A ring choke at up to 450 V sits between two transformers whose cores count as bare conductors. Resin fills the space between them only partly, and above it the gap is too short. Something must lengthen the way from winding to core to at least 8 mm, over surfaces and through air.

Measured from the choke's axis and its free end face:
- Wound choke: 48 mm outside diameter, 37 mm long, edges rounded at 5.5 mm.
- Resin surface: 6 mm below the free face. The resin is poured after this part is fitted.
- Cores: one flat face on each side, 25.75 mm from the axis, with its upper edge 4.5 mm below the free face.
- Two wires leave the choke through its free face.

The winding runs hot. Yearly need: 30,000.

Between the winding's side and the core there is only 25.75 - 24 = 1.75 mm, so whatever goes there must be thin. I wind six layers of polyimide tape straight onto the choke. That makes a collar 0.4 thick and 48.8 across, which still leaves 1.35 to each core. Polyimide stands the heat, and the tape needs no tool.

The collar is 19 wide. It stands 2 past the free face, and its foot reaches 11 into the resin, so there is no way round below. Over the edge, the way is 3.8 from the rounded winding up to the rim, 0.4 across it and 6.7 down to the core's edge: 10.9 in all, against the 8 asked for. The end stays open for the two wires.

CAD program (build123d, mm):

```python
"""Choke wrap. A collar of tape that stands out of the resin, past the choke's face: the way over its edge to a transformer's core is 10.9 long.
The origin is on the choke's axis, halfway along the collar; z points out of the resin, and the choke's free face lies at z = 7.5."""

from build123d import *

CHOKE_D = 40
CHOKE_BUILD = 4
COLLAR_W = 19
COLLAR_T = 0.4


def sleeve(outer, inner, length, r=0):
    with BuildPart() as ring:
        with BuildSketch(Plane.XZ), Locations(((outer + inner) / 4, 0)):
            RectangleRounded((outer - inner) / 2, length, r) if r else Rectangle((outer - inner) / 2, length)
        revolve(axis=Axis.Z)
    return ring.part


outside = CHOKE_D + 2 * CHOKE_BUILD

result = sleeve(outside + 2 * COLLAR_T, outside, COLLAR_W)
```
